- Closes the roof opening of a robot's cabinet round a lifting column and a cable duct that rises with it.
- Datum: column's axis; x across, y toward the rear.
- Column 200 mm square, corners R8. Duct 30 × 20 mm, corners R3, at y = −228.
- Roof: flat from y = −350 to 165 and x = ±205. Opening x = ±130, y = −268 to 130.
- Roof holes of 18 mm at x = ±177, y = −295 and 78. The front pair can be reached from below through a door, the rear pair from above.
- Under the roof a loose steel strip on each side, 26 × 3 mm, runs from the front hole to the rear one and shifts with the plate. It has a 4.5 mm hole at the front and a pressed-in M4 nut at the rear.
- The column may stand up to 7 mm off its place in any direction.
- Rubber lips will be glued underneath, 240 mm square and 70 × 60 outside.
- Visible, touched by hand, dusty hall; 120 a year.

A column that can stand 7 mm off can't pass through a fixed close-fitting roof. So this is a loose plate that finds its place on the column and is clamped afterwards.

It is flat 2 mm DC01, laser-cut and powder coated, 390 × 468 mm. At the rear it overlaps the opening by 23 mm, and still by 16 when shifted the full 7. Shifted sideways it ends at 202 mm, inside the roof's 205.

The windows are 210 mm square and 40 × 30, which leaves 5 mm round column and duct. The steel never touches them, and the rubber has a free edge to flex.

The 18 mm roof holes let M4 fixings float. At the front the plate has pressed-in studs, whose nuts are tightened from below. At the rear it has 4.5 mm holes for screws from above, which go into the strips' nuts. The strips span the 18 mm holes, through which a bare M4 nut would fall. The upper edges of the outline and the column's window are broken by 0.4 mm for hands.

The part in CadQuery (millimetres):

```python
"""Deck cover. y runs from the cabinet's front, so the column's axis is at y = 885; z = 0 lies on the roof."""

import cadquery as cq

CLEAR = {3: 3.4, 4: 4.5, 5: 5.5, 6: 6.6, 8: 9, 10: 11, 12: 13.5}
EDGE_BREAK = 0.4  # on the cut edges of plate and sheet that a hand meets
SHEET = 2
DECK_X, DECK_SCREW_Y, DECK_STUD_Y = 177, 963, 590  # the cover round the column has two screws
DECK_SCREWS, DECK_STUDS = ([(x, y) for x in (-DECK_X, DECK_X)] for y in (DECK_SCREW_Y, DECK_STUD_Y))
DECK_COVER_W = 390
DECK_COVER_Y = (570, 1038)
WIPER_FREE = 5
COLUMN = 200
COLUMN_R = 8
COLUMN_Y = 885
SPINE_W = 30
SPINE_T = 20
SPINE_R = 3
SPINE_Y = -228


def rounded_plate(y, w, h, radius):
    return cq.Workplane("XY").center(0, y).rect(w, h).extrude(SHEET).edges("|Z").fillet(radius)


def window(y, w, h, radius):
    return rounded_plate(COLUMN_Y + y, w + 2 * WIPER_FREE, h + 2 * WIPER_FREE, radius + WIPER_FREE)


def make_deck_cover():
    """Lies on the roof and carries both wipers; it finds its place on the column before it is clamped"""
    return (
        rounded_plate(sum(DECK_COVER_Y) / 2, DECK_COVER_W, DECK_COVER_Y[1] - DECK_COVER_Y[0], 10)
        .cut(window(0, COLUMN, COLUMN, COLUMN_R))
        # the outline and the large window are broken on the top face
        .faces(">Z").edges().chamfer(EDGE_BREAK)
        .cut(window(SPINE_Y, SPINE_W, SPINE_T, SPINE_R))
        .faces(">Z").workplane(origin=(0, 0, SHEET))
        .pushPoints(DECK_SCREWS).hole(CLEAR[4])
        .pushPoints(DECK_STUDS).hole(4)
    )


result = make_deck_cover()
```
